Each rear wheel of a toy car has a drive unit: a motor, a worm and a gear between two upright plates under the deck. Design one plate that serves in all four places.

Positions are from the floor under the axle, x toward the tail, z up.

1. Deck: underside at z 39.5, 2.5 mm thick, with slots 8.2 × 2.7 mm at x −32.6 and −4.6. A 2.3 × 7 mm tapping screw comes down through it at x −18.6.
2. Two cross plates hold the motor. Their tabs are 2.5 mm thick, 8.26 mm high and stand out 2 mm, centred at z 30, x −38.25 and −10.75. They may not move in height.
3. A 2 mm steel axle turns in the plate with its centre at z 15. Its play must never push the gear deeper into the worm above it.
4. A 5.5 mm collar and a 5 mm gear hub may rub on the faces round the axle.
5. Worst load: 32 N upward from the axle.
6. Keep 5 mm off the floor. Children assemble it; 120,000 a year.

Everything this plate meets lies in one plane, so it is a flat laser-cut part in 2.5 mm plywood, which suits the deck's 2.7 mm slots. It is symmetrical through its thickness and fits either side of either drive unit.

Two tabs, 8 mm wide and 2 mm high, enter the deck; their corners are chamfered 0.4 mm to help small hands. Between them a slit 1.6 mm wide and 5 mm deep takes the screw, which cuts its thread into both walls.

The motor slots are 2.7 mm wide but only 8.2 mm high, so the 8.26 mm tabs sit tight in height.

The axle hole is 2.2 mm, centred at z 14.9. Under the car's weight its upper edge rests on the axle in the outer plate, and any lift moves the worm away from the gear. The wheel sits outside both plates, so it tips the axle's inner end down onto the lower edge of the inner plate's hole, 0.2 mm lower; that too only opens the mesh. At 32 N the wood bears 32 / (2 × 2.5) = 6.4 MPa.

The plate ends at z 20 under the motor. Only a leg 14.7 mm wide goes down to z 9, leaving 4.8 mm of wood below the hole.

CAD program (build123d, mm):

```python
"""Side plate. Outer and inner plates are alike. It is drawn lying flat: x runs toward the tail, y is the height above the floor."""

from build123d import *

PLY = 2.5  # basswood model plywood
TAB, TAB_HIGH, TAB_PLAY, TAB_CHAMFER = 8, 2, 0.2, 0.4
SLIT_W, SLIT_L = 1.6, 5  # a screw cuts its thread into the two walls of a slit
SHAFT_D = 2
RUN_HOLE = 2.2  # the shafts run in the bare plywood, under 0.2 MPa at 0.02 m/s
RUN_PLAY = RUN_HOLE - SHAFT_D
DECK_Z = 39.5
SIDE_FRONT, SIDE_REAR, SIDE_LOW, SIDE_CORNER_R = -44, 6.2, 20, 4
LEG_FRONT, LEG_LOW = -8.5, 9  # lower end of the leg
SIDE_TAB_X, SIDE_SCREW_X = (-32.6, -4.6), -18.6
WHEEL_D = 30
AXLE_Z = WHEEL_D / 2
AXLE_HOLE_Z = AXLE_Z - RUN_PLAY / 2  # the axle is at AXLE_Z when it touches the hole's upper edge, so its play can only open the mesh
MODULE = 0.5
GEAR_TEETH = 50
WORM_PITCH_D = 5
MOTOR_L = 25
MOTOR_X = -12
MOTOR_Z = AXLE_Z + (MODULE * GEAR_TEETH + WORM_PITCH_D) / 2
MOTOR_PLATE_X = (MOTOR_X - MOTOR_L - PLY / 2, MOTOR_X + PLY / 2)


def corners_at(sketch, *points):
    return [sketch.vertices().sort_by_distance((*p, 0))[0] for p in points]


with BuildPart() as plate:
    with BuildSketch() as outline:
        Polygon((SIDE_FRONT, DECK_Z), (SIDE_FRONT, SIDE_LOW), (LEG_FRONT, SIDE_LOW), (LEG_FRONT, LEG_LOW), (SIDE_REAR, LEG_LOW), (SIDE_REAR, DECK_Z), align=None)
        fillet(corners_at(outline, (SIDE_FRONT, SIDE_LOW), (LEG_FRONT, LEG_LOW), (SIDE_REAR, LEG_LOW)), SIDE_CORNER_R)
        with Locations(*[(x, DECK_Z) for x in SIDE_TAB_X]):
            Rectangle(TAB, 2 * TAB_HIGH)
        chamfer(outline.vertices().group_by(Axis.Y)[-1], TAB_CHAMFER)
        with Locations(*[(x, MOTOR_Z) for x in MOTOR_PLATE_X]):
            Rectangle(PLY + TAB_PLAY, TAB + TAB_PLAY, mode=Mode.SUBTRACT)
        with Locations((SIDE_SCREW_X, DECK_Z)):
            Rectangle(SLIT_W, 2 * SLIT_L, mode=Mode.SUBTRACT)
        with Locations((0, AXLE_HOLE_Z)):
            Circle(RUN_HOLE / 2, mode=Mode.SUBTRACT)
    extrude(amount=PLY)

result = plate.part
```
